- Needed: 3,000 a year, two per air gripper. Each swings a bolted-on finger.
- Datum: pivot axis; x toward the gripper's middle, finger hanging down, mm.
- Pivot: fixed 3 mm hardened dowel between cheeks 7 apart. The roof is 3.2 above, rising to 5.1 beyond x = 2.9.
- Drive: a 2 mm hardened roller travels vertically at x = 6, from 2.225 below to 2.225 above the pivot. At the bottom the finger stands 39° outward; at the top, 1.7° past vertical inward.
- The roller sits in a fork 3.4 wide, clear from x = 3.8 to 7.9.
- A dust plate's edge lies at x = 3.75, 6.5 to 7 below.
- The finger seats on a face at x = −3, with M3 screws 9 and 15 below and sleeves 5 h7 × 2.4.
- Worst load: 100 N outward, 15 below, open, roller blocked.
- Dry dust, light oil mist, millions of cycles.

The blocked roller bears 6.4 mm from the pivot, so it pushes back with 1,500 / 6.4 = 234 N. On a slot prong 1.285 mm thick and 3 mm wide that is about 430 MPa in simple bending, before the notch is counted. Aluminium would yield, so I use stainless 420 hardened to about 50 HRC.

The jaw is milled from flat bar. Its slot is finished before hardening, which saves wire-cutting; the sides and pivot bore are ground afterwards. The slot has 0.03 mm of play on the roller.

The arm is raised 18.7° from square to the finger. This sets the slot level at mid-travel and splits the swing evenly. The arm is thinned to 3 mm for the fork, and its back slopes down from the hub to clear the roof.

The 6.9 mm width leaves 0.1 mm between the cheeks. The finger is 6 mm thick and ends 3 mm beyond the outer screw. Its sleeve seats are 1.3 mm deep, just over half a sleeve.

The model, in OpenSCAD:

```openscad
// Jaw.

$fn = 96;
eps = 0.01;

CHANNEL_W = 7;
PIVOT_X = 9;
PIVOT_D = 3;
// H7 seats for centring sleeves 5 h7 x 2.4, which locate the fingers on the jaws
SLEEVE_D = 5;
SLEEVE_MOUTH = 5.2;
SLEEVE_DEPTH = 1.3;
M3_D = 3;
STROKE = 4.45;  // of the roller; it ends with the jaws past parallel, and clear of the dust plate
JAW_OPEN = 39;
JAW_L = 18;
JAW_T = 6;
JAW_HEEL = 5.5;
JAW_CHAMFER = 0.15;
JAW_TIP_R = 0.25;
JAW_PLAY = 0.1;  // between the cheeks
JAW_W = CHANNEL_W - JAW_PLAY;
FINGER_MOUTH = 3.3;
FINGER_HOLES = [9, 15];  // from the pivot
// of the pivot bore and the slot on their pins: half a degree at the jaw
PIN_PLAY = 0.02;
SLOT_PLAY = 0.03;
PIN_LEAD = 0.3;  // lead-in of the pivot bore
ARM_W = 3;
ARM_ROOT = 2.8;
ARM_ROOT_R = 0.75;
ARM_L = 7;
// above and below the middle of the slot
ARM_HEAD = 2.3;
ARM_LIP = 2.1;
BACK_SLOPE = 25;  // from the hub down to the arm's neck, to clear the roof of the channel
ARM_NECK_R = 1.7;
ARM_TIP_R = 0.8;
SLOT_END = 5.9;
// lead the arm over its drive pin and into its fork
SLOT_CHAMFER = 0.3;
ARM_BEVEL = 0.4;
DRIVE_X = 3;
DRIVE_D = 2;
LEVER = PIVOT_X - DRIVE_X;
SWING = atan(STROKE / 2 / LEVER);  // of the slot, to each side of level
ARM_ANGLE = JAW_OPEN - SWING;

slot = DRIVE_D + SLOT_PLAY;

// A place on the jaw's arm, or on another line through its pivot, as [x, z] of the jaw.
function on_arm(along, across = 0, angle = ARM_ANGLE) =
    [along * cos(angle) - across * sin(angle), along * sin(angle) + across * cos(angle)];

function arc(centre, r, start, end) =
    let (n = ceil($fn * abs(end - start) / 360))
    [for (i = [0:n]) centre + on_arm(r, 0, start + (end - start) * i / n)];

// The point at a distance d inside both edges of a corner; the edges run at angles a and b.
function inside(corner, a, b, d) =
    corner + on_arm(0, d / cos((b - a) / 2), (a + b) / 2);

// A corner rounded to radius r, on an outline drawn in by inset.
function rounded(corner, a, b, r, inset) =
    arc(inside(corner, a, b, r), r - inset, a - 90, b - 90);

// The bell crank: finger, hub, web and the head of the arm, drawn in by inset.
function jaw_outline(inset = 0) =
    let (
        half = JAW_T / 2,
        heel = [half, -JAW_HEEL],
        tips = [on_arm(ARM_L, -ARM_LIP), on_arm(ARM_L, ARM_HEAD)],
        web = atan2(tips[0][1] - heel[1], tips[0][0] - heel[0]),
        head = on_arm(SLOT_END),
        // centre of the neck's fillet, which touches the back and the head
        from_back = on_arm(SLOT_END, 0, ARM_ANGLE + BACK_SLOPE),
        neck_across = half + ARM_NECK_R,
        neck_along = from_back[0]
            - sqrt(pow(ARM_HEAD + ARM_NECK_R, 2) - pow(neck_across - from_back[1], 2)),
        neck = on_arm(neck_along, neck_across, -BACK_SLOPE),
        turn = atan2(neck[1] - head[1], neck[0] - head[0])
    )
    concat(
        rounded([-half, -JAW_L], -90, 0, JAW_TIP_R, inset),
        rounded([half, -JAW_L], 0, 90, JAW_TIP_R, inset),
        [inside(heel, 90, web, inset)],
        rounded(tips[0], web, ARM_ANGLE + 90, ARM_TIP_R, inset),
        rounded(tips[1], ARM_ANGLE + 90, ARM_ANGLE + 180, ARM_TIP_R, inset),
        arc(head, ARM_HEAD - inset, ARM_ANGLE + 90, turn),
        arc(neck, ARM_NECK_R + inset, turn + 180, 270 - BACK_SLOPE),
        arc([0, 0], half - inset, 90 - BACK_SLOPE, 180)
    );

// The outline across the width of the jaw, chamfered along both faces.
module jaw_body() {
    full = jaw_outline();
    small = jaw_outline(JAW_CHAMFER);
    n = len(full);
    y = JAW_W / 2;
    polyhedron(
        points = concat(
            [for (p = small) [p[0], -y, p[1]]],
            [for (p = full) [p[0], -y + JAW_CHAMFER, p[1]]],
            [for (p = full) [p[0], y - JAW_CHAMFER, p[1]]],
            [for (p = small) [p[0], y, p[1]]]
        ),
        faces = concat(
            [[for (i = [n - 1:-1:0]) i]],
            [for (k = [0:2], i = [0:n - 1])
                [k * n + i, k * n + (i + 1) % n, (k + 1) * n + (i + 1) % n]],
            [for (k = [0:2], i = [0:n - 1])
                [k * n + i, (k + 1) * n + (i + 1) % n, (k + 1) * n + i]],
            [[for (i = [0:n - 1]) 3 * n + i]]
        )
    );
}

// Goes down from the origin, with a 90 degree countersink.
module countersunk_hole(r, mouth_r, depth) {
    translate([0, 0, -depth])
        cylinder(h = depth + eps, r = r);
    translate([0, 0, r - mouth_r])
        cylinder(h = mouth_r - r + eps, r1 = r, r2 = mouth_r + eps);
}

module arm_sides() {
    linear_extrude(2 * ARM_L, center = true)
        for (side = [-1, 1]) {
            translate([ARM_ROOT + ARM_L / 2, side * (ARM_W + JAW_W) / 2])
                offset(r = ARM_ROOT_R) offset(delta = -ARM_ROOT_R)
                    square([ARM_L, JAW_W], center = true);
            translate([ARM_L, side * ARM_W / 2])
                circle(ARM_BEVEL, $fn = 4);
        }
}

module arm_slot() {
    rotate([90, 0, 0])
        linear_extrude(2 * ARM_W, center = true) {
            hull()
                for (x = [SLOT_END, 2 * ARM_L - SLOT_END])
                    translate([x, 0])
                        circle(d = slot);
            translate([ARM_L, 0])
                circle(slot / 2 + SLOT_CHAMFER, $fn = 4);
        }
}

difference() {
    jaw_body();

    rotate([0, -ARM_ANGLE, 0]) {
        // the arm is thinned from both sides, and its tips are bevelled, to enter the fork
        arm_sides();
        arm_slot();
    }

    // pivot bore; finger holes, countersunk in the inner face, with sleeve seats in the outer
    for (side = [-1, 1])
        rotate([side * 90, 0, 0])
            translate([0, 0, JAW_W / 2])
                countersunk_hole((PIVOT_D + PIN_PLAY) / 2, PIVOT_D / 2 + PIN_LEAD, JAW_W / 2 + eps);
    for (reach = FINGER_HOLES) {
        translate([JAW_T / 2, 0, -reach])
            rotate([0, 90, 0])
                countersunk_hole(M3_D / 2, FINGER_MOUTH / 2, JAW_T);
        translate([-JAW_T / 2, 0, -reach])
            rotate([0, -90, 0])
                countersunk_hole(SLEEVE_D / 2, SLEEVE_MOUTH / 2, SLEEVE_DEPTH);
    }
}
```
